- Gives a pressure gauge's pointer a definite rest at the bottom of its scale.
- Stands square on the dial, 50 mm from the pointer's axis. Datum: the dial's front face.
- Dial: 0.76 mm aluminium with a 1.8 mm hole; 9 mm is free behind it. The zero mark, sunk 0.2 mm into its front, comes within 0.5 mm of the pin's axis.
- Pointer: 0.46 mm sheet, its back 3.0 mm in front of the datum. At rest its edge must lie 0.8 mm from the pin's axis.
- The window's back is 9 mm in front of the datum.
- A hairspring holds the pointer on the pin with far less than 0.1 N; it may snap back when pressure drops.
- Must not work loose in ten years; -40 to +60 °C.
- 10,000 a year.

The pointer's edge has to rest 0.8 mm from the axis, so the pin is 1.6 mm in diameter. It stands 7 mm high. That is 3.5 mm beyond the front of the pointer, so a pointer that bounces or is refitted slightly higher can't ride over it, and 2 mm still remains to the window.

Thin aluminium gives a plain press fit little to hold, so the pin clamps the sheet from both sides. A 3 mm collar, 0.7 mm high, sits on the front face and squares the pin. About a third of it hangs over the sunk zero mark. The rest reaches 0.5 mm past the axis on the mark's side, so the riveting force still falls within the seat. The tail passes through the 1.8 mm hole and is riveted to a 2.4 mm head behind. The collar is well below the pointer.

It is 304, ductile enough to rivet. The collar is upset on 1.6 mm wire, so the shank needs no cutting. The front end has a 0.3 mm chamfer.

CAD program (FreeCAD, mm):

```python
"""Stop pin."""

import FreeCAD as App
import Part
from FreeCAD import Vector

SHEET = 0.76
PIN_D = 1.6
PIN_L = 7
PIN_COLLAR = 3
RIVET_H = 0.6


def stepped(z, *steps):
    """Half section of a shaft that starts at z; each step is (diameter, z at its end)."""
    points = [(0, z)]
    for d, end in steps:
        points += [(d / 2, z), (d / 2, end)]
        z = end
    return points + [(0, z)]


PIN = stepped(-SHEET - RIVET_H, (1.5 * PIN_D, -SHEET), (PIN_D, 0), (PIN_COLLAR, 0.7), (PIN_D, PIN_L - 0.3))[:-1] + [(PIN_D / 2 - 0.3, PIN_L), (0, PIN_L)]

profile = Part.Face(Part.makePolygon([Vector(x, 0, z) for x, z in PIN + PIN[:1]]))
body = profile.revolve(Vector(0, 0, 0), Vector(0, 0, 1), 360)

result = body
Part.show(result)
```
